This closes the side opening through which a cart's battery is changed, and carries the charging socket, its fuse and a reset button. 100 a year.

Datum: the opening's middle (x), the tray's underside (z), and the side face of the plate above.
- Tray: 212 mm wide, 107 mm high, ending 2 mm behind the face. The plate's underside is at z = 130.
- Plate face: M4 threads at x = ±84, z = 142.
- Under the tray: M4 threads at x = ±96.5, 32 mm behind the face.
- Socket and button: 22 mm barrels, 22 mm deep. Fuse holder: two M5 screws 48 mm apart, 32 mm deep.
- Battery handle: x = ±60, z = 25 to 35, up to 12 mm behind the face. Charging port: x = 25 to 45, z = 60 to 76, up to 34 mm behind it.
- A charger plug pushes with 100 N.

Two faces at right angles hold this cover, so it is one sheet with one fold: 304, 1.5 mm, laser cut and brushed. Stainless needs no paint to be scratched by plugs.

The wall is as wide as the tray and reaches z = 150, over the gap above the tray and onto the plate's face. The flange, 42 mm deep, runs back under the tray to its two threads. A fold never lands exactly, so all four screw holes are slots, 7 × 4.5 mm: upright in the wall, front to back in the flange. Each gives its M4 screw 1.5 mm either way.

The three devices sit in a row at z = 68, above the handle. The 22.3 mm holes for socket and button are at x = −70 and 80, and the fuse holder's clinch nuts at −34 and 14, which keeps it off the charging port.

A 100 N push at that row gives 3.5 N m between the screws. The socket is near one edge, so its half of the sheet takes nearly all of that. With the holes taken off, that half is 77 mm wide, and the stress is about 120 MPa. 304 yields at about 205 MPa, so it holds.

CAD program (CadQuery, mm):

```python
"""Battery cover. z = 0 is 100 below the tray's underside, y = 0 is 200 behind the plate's face, and +y points out, to the cart's left."""

import cadquery as cq

DECK_W = 400
EDGE_SCREW_Z = 242
BOX_W = 212
BOX_BOTTOM = 100
BOX_T = 1.5
COVER_TOP, COVER_FLANGE, COVER_SCREW_Y = 250, 42, 168  # the battery slides out at the left side
SLOT_L = 7  # slots take up what the bends stray
LINK_X = 84
PANEL_Z = 168
PANEL_HOLE = 22.3
BATTERY_W = 180
STRIP_IN = BATTERY_W / 2 + 0.5
STRIP_OUT = 102.5
STRIP_X = (STRIP_IN + STRIP_OUT) / 2
SOCKET_X, CHARGE_FUSE_X, RESET_X = -70, -10, 80  # on the battery cover
FUSE_HOLES = [(0, -24), (0, 24)]
CLINCH = {4: (5.4, 7.9), 5: (6.4, 8.7)}  # shank and body of self-clinching nuts
CLEAR = {3: 3.4, 4: 4.5, 5: 5.5, 6: 6.6, 8: 9}
COVER_SCREWS = [(i * STRIP_X, COVER_SCREW_Y) for i in (-1, 1)]
COVER_NUTS = [(CHARGE_FUSE_X + v, PANEL_Z) for _, v in FUSE_HOLES]

inside, outside = DECK_W / 2, DECK_W / 2 + BOX_T
underside = BOX_BOTTOM - BOX_T

part = (
    cq.Workplane("YZ")
    .polyline([
        (outside - COVER_FLANGE, underside),
        (outside, underside),
        (outside, COVER_TOP),
        (inside, COVER_TOP),
        (inside, BOX_BOTTOM),
        (outside - COVER_FLANGE, BOX_BOTTOM),
    ])
    .close()
    .extrude(BOX_W / 2, both=True)
)
part = part.edges("|X").edges(cq.selectors.NearestToPointSelector((0, inside, BOX_BOTTOM))).fillet(BOX_T)
part = part.edges("|X").edges(cq.selectors.NearestToPointSelector((0, outside, underside))).fillet(2 * BOX_T)

wall_holes = (
    cq.Workplane("XZ", origin=(0, inside, 0))
    .pushPoints([(-LINK_X, EDGE_SCREW_Z), (LINK_X, EDGE_SCREW_Z)])
    .slot2D(SLOT_L, CLEAR[4], 90)
    .pushPoints([(SOCKET_X, PANEL_Z), (RESET_X, PANEL_Z)])
    .circle(PANEL_HOLE / 2)
    .pushPoints(COVER_NUTS)
    .circle(CLINCH[5][0] / 2)
    .extrude(-BOX_T)
)
flange_holes = (
    cq.Workplane("XY", origin=(0, 0, BOX_BOTTOM))
    .pushPoints(COVER_SCREWS)
    .slot2D(SLOT_L, CLEAR[4], 90)
    .extrude(-BOX_T)
)

result = part.cut(wall_holes).cut(flange_holes)
```
